Two carbon rails, 10 mm across, run under the drone's hub plate and carry the gripper. Each is held near both ends, and you are designing the piece that does it.

The rail's axis is 10 mm below the plate's underside. The rail passes through a bought rubber grommet, made for a 13 mm hole in a panel 6 mm thick; its lips are 16 mm across. The plate has a 3.4 mm hole for M3 at 13.5 mm to each side of the rail's axis, square to the rail. Lock nuts, 5.5 mm across flats, go on from below.

Allow 100 N on each piece, up in a hard landing or down when a load is torn free. Dry outdoor use. Eight a year.

The grommet asks for a 13 mm hole in a 6 mm panel, so the hanger is a 6 mm thick ring under a flat bar. I print it in PA12: eight a year, and the rubber takes up the print's tolerance.

The ring's wall is 2 mm. 100 N down through its two sides is 100 / (2 × 2 × 6) = 4 MPa. The bar is 34 mm long and 4 mm deep, and lies flat on the plate. It bends more: 50 N at each screw, 7.5 mm from where the ring joins, gives 375 N mm. Over the hole only 3.5 mm of the bar's depth is left, or 12 mm³, so that is up to 31 MPa. It is about two thirds of what printed PA12 stands, and such a load is short.

The ring is 17 mm across, so the grommet's lips have a full face to sit on, and the nuts clear the ring by 2 mm or more. Upward loads go straight into the plate.

CAD program (FreeCAD, mm):

```python
"""Rail hanger. z = 0 is the rail's axis, which runs along y; the plate's underside is at z = 10."""

import FreeCAD as App
import Part
from FreeCAD import Vector

ARM_Z = 389  # middle of the hub's height, counted from the same level as RAIL_Z
M3_FREE = 3.4
HUB_T, HUB_GAP = 2, 20
HUB_LOW = ARM_Z - HUB_GAP / 2 - HUB_T
RAIL_Z = 367
HANGER_W = 6
HANGER_BOLT = 13.5
HANGER_BAR = 4
LINER_D = 13


def peg(start, way, d, length):
    return Part.makeCylinder(d / 2, length, Vector(*start), Vector(*way))


top = HUB_LOW - RAIL_Z
bar_l = 2 * HANGER_BOLT + 7
start = (0, -HANGER_W / 2, 0)

hanger = peg(start, (0, 1, 0), LINER_D + 4, HANGER_W)
bar = Part.makeBox(bar_l, HANGER_W, HANGER_BAR, Vector(-bar_l / 2, -HANGER_W / 2, top - HANGER_BAR))
hanger = hanger.fuse(bar)
hanger = hanger.cut(peg(start, (0, 1, 0), LINER_D, HANGER_W))
for x in (-HANGER_BOLT, HANGER_BOLT):
    hanger = hanger.cut(peg((x, 0, 0), (0, 0, 1), M3_FREE, top))

result = hanger.removeSplitter()
Part.show(result)
```
